Two covers, screwed down end to end on one flat rim, close the electronics bay of a six-rotor inspection drone. Design what keeps rain out between covers and rim.

Measured from the centre line (x) and the middle rotors' line (y), the rim lies inside a rectangle of x ±140 and y −245 to +325 mm. Six round duct openings bite into it: 305 mm in diameter at (±184, ±328) and 292 mm at (±192, 0). The walls that form the rim are only 2 mm thick in places. Stops in the covers leave a gap of 1 mm wherever a cover stands over the rim, and all screws lie inside the rim. At y −245 the front cover is open toward the nose, which stands against the rim and rises past it, so the middle 103 mm of the rim's front edge has no cover above it. A separate foam seal closes the joint between that cover and the nose.

The covers come off for service, and the aircraft must reach IP43. We build 40 a year, one set of covers each.

A 2 mm wall has no room for a cord groove, so the seal is a flat band, 2 mm wide and set 0.2 mm in from the rim's edge.

Closed-cell foam keeps water out and needs little force. It is 1.5 mm thick, so the 1 mm gap squeezes it by a third. Along the open 103 mm at the front nothing squeezes it: there it only keeps the loop whole, and does not seal the joint between rim and nose, which needs a seal of its own.

The band is one closed loop, 279.6 × 569.6 mm overall, which follows the six duct arcs. Separate strips would leave butt joints at the corners, and one loop also runs unbroken under the place where the two covers meet.

It is laser cut from adhesive sheet. The adhesive holds it on the rim when a cover is lifted, and 40 a year needs no cutting die.

The model, in build123d:

```python
"""Cover gasket. One loop on the rim that carries both covers."""

from build123d import *

WALL = 2
PITCH = 328
CORNER_X, MIDDLE_X = 184, 192
CORNER_BORE, MIDDLE_BORE = 305, 292
FLAT_FRONT = -245
DUCTS = {
    "front": (CORNER_X, -PITCH, CORNER_BORE, (4, 5, 7, 11, 20, 12, 14, 14, 6, 4, 4, 4)),
    "middle": (MIDDLE_X, 0, MIDDLE_BORE, (4, 5, 7, 9, 9, 8, 5, 8, 9, 8, 6, 5)),
    "rear": (CORNER_X, PITCH, CORNER_BORE, (4, 4, 4, 4, 5, 12, 14, 14, 12, 9, 7, 5)),
}
SEAM_X = 140
TAIL_Y = 325
SEAL_T = 1.5
CUT = Mode.SUBTRACT


def rim_outline(inset):
    with BuildSketch() as outline:
        with Locations((0, (FLAT_FRONT + TAIL_Y) / 2)):
            Rectangle(2 * (SEAM_X - inset), TAIL_Y - FLAT_FRONT - 2 * inset)
        for x, y, bore, _ in DUCTS.values():
            with Locations((x, y), (-x, y)):
                Circle(bore / 2 + inset, mode=CUT)
    return outline.sketch


outer, inner = rim_outline(0.2), rim_outline(0.2 + WALL)
with BuildPart() as gasket:
    with BuildSketch():
        add(outer)
        add(inner, mode=CUT)
    extrude(amount=SEAL_T)

result = gasket.part
```
